Four rods hold the ends of a drone's battery cage apart and together. Each spans the 324 mm between two flat end plates, 2 mm thick, and is fixed from outside by an M4 screw at each end.

Beside the rod, the face of the cage's floor or roof panel runs parallel to it, 4 mm from its axis. It would help if the rod supported that panel, which carries a 4.4 kg battery through 7 g landings.

The screws may be taken out often, since the workshop will replace broken panels. Outdoor air, some damp. 800 a year.

The panel's face is 4 mm from the axis, so an 8 mm round rod just touches it along its whole length and backs it up. That settles the diameter. It also leaves 2 mm of wall round an M4 thread.

6061 bar is light and threads well. I saw it 1 mm over, then face both ends square in a lathe to 324 ± 0.1 mm, so the end plates sit flat. Each end is drilled and tapped in the same chucking, which keeps its thread square to its face. The full thread is 11 mm deep. An M4 × 10 screw through the 2 mm plate enters 8 mm, two diameters, so it can be undone repeatedly without stripping the aluminium.

Length is the dimension to hold: four unequal rods would twist the cage. Anodising deals with the damp.

The model, in OpenSCAD:

```openscad
// Cage post.

$fn = 96;

POST_D = 8;
POST_THREAD = 11;
CAGE_Y = 162;
THREAD_D = 4;
PITCH = 0.7;  // M4

eps = 0.01;

// Threads stand at their major diameter; a blind one has its tapping hole three pitches deeper.
module tapped(d, pitch, depth) {
    translate([0, 0, -eps])
        cylinder(d = d, h = depth + eps);
    translate([0, 0, -eps])
        cylinder(d = d - pitch, h = depth + 3 * pitch + eps);
}

difference() {
    rotate([90, 0, 0])
        cylinder(d = POST_D, h = 2 * CAGE_Y, center = true);

    for (s = [1, -1])
        translate([0, s * CAGE_Y, 0])
            rotate([s * 90, 0, 0])
                tapped(THREAD_D, PITCH, POST_THREAD);
}
```
